Pivot bolt joining a lifting link to the arm of a stone clamp. Users take it out on site to change the clamp's setting.

Measured along the bolt from the outer face of the first eye:

- link eye, 0 to 13 mm
- a 12 mm arm and a 16.5 mm spacer, together in the gap from 13 to 43 mm
- second eye, 43 to 56 mm

Requirements:

- The holes in the eyes and the arm are 14.5 mm. The joint must turn freely however hard the nut is pulled up.
- Load: 2.75 kN from the arm, whose middle is 7.75 mm from the middle of the gap. A 55 mm slab at a wrong setting raises it to 8.4 kN, which must cause no yield.
- It takes the clamp's standard M10 lock nut, 11.4 mm high, on a 2 mm washer, backed by an R-clip of 2 mm wire.
- Outdoors, oiled weekly. Two per clamp, 4,000 a year.

To let the nut be tight and the joint free, I make it a shoulder bolt. The shoulder is 57.5 mm long against a 56 mm stack, so the washer seats on its end and 1.5 mm of play remains.

The arm sits nearer one eye, which takes 68 percent of the pull. Bending is 0.68 x 2.75 kN x 13.75 mm = 26 N·m, about 95 MPa on a 14 mm diameter. At 8.4 kN it is about 290 MPa, comfortable for boron steel 23MnB4 hardened to class 10.9.

The bolt is cold headed with a 19 mm hexagon, and its M10 thread is rolled. A short neck, 9 mm across, lies under the washer. A 2.5 mm cross hole sits 17.2 mm past the shoulder, clear of the nut, which ends at 13.4. Zinc flake protects the bolt without the hydrogen risk of electroplating.

CAD program (OpenSCAD, mm):

```openscad
// Link bolt.

$fn = 96;

LINK_BOLT_L = 57.5;
LINK_BOLT = [19, 7.5, 14, LINK_BOLT_L];
THREAD_D = 10; // M10, rolled
PITCH = 1.5;
THREAD_L = 22;
BREAK = 0.3;
NECK = [THREAD_D - 0.65 * PITCH, 2]; // diameter and length of what stays unrolled, under the washer
R_CLIP_AT = 17.2; // an R-clip behind each nut that the user takes off
R_CLIP_HOLE_D = 2.5;
EPS = 0.01;

// A bolt's head or a nut's body, its corners chamfered.
module make_hexagon(flats, height) {
    r = flats / sqrt(3);
    chamfer = flats / 12;
    intersection() {
        cylinder(h = height, r = r, $fn = 6);
        rotate_extrude()
            polygon([
                [0, 0],
                [r - chamfer, 0],
                [r + EPS, chamfer + EPS],
                [r + EPS, height - chamfer - EPS],
                [r - chamfer, height],
                [0, height]
            ]);
    }
}

// Shoulder, neck and thread, down from the bolt's head.
module make_shank(d, length, thread_l, neck_d, neck_l) {
    end = -length - thread_l;
    rotate_extrude()
        polygon([
            [0, EPS],
            [d / 2, EPS],
            [d / 2, -length + BREAK],
            [d / 2 - BREAK, -length],
            [neck_d / 2, -length],
            [neck_d / 2, -length - neck_l],
            [THREAD_D / 2, -length - neck_l],
            [THREAD_D / 2, end + PITCH / 2],
            [THREAD_D / 2 - PITCH / 2, end],
            [0, end]
        ]);
}

module make_bolt(flats, head, d, length) {
    difference() {
        union() {
            make_hexagon(flats, head);
            make_shank(d, length, THREAD_L, NECK[0], NECK[1]);
        }
        translate([0, 0, -length - R_CLIP_AT])
            rotate([0, 90, 0])
                cylinder(h = 2 * THREAD_D, d = R_CLIP_HOLE_D, center = true);
    }
}

make_bolt(LINK_BOLT[0], LINK_BOLT[1], LINK_BOLT[2], LINK_BOLT[3]);
```
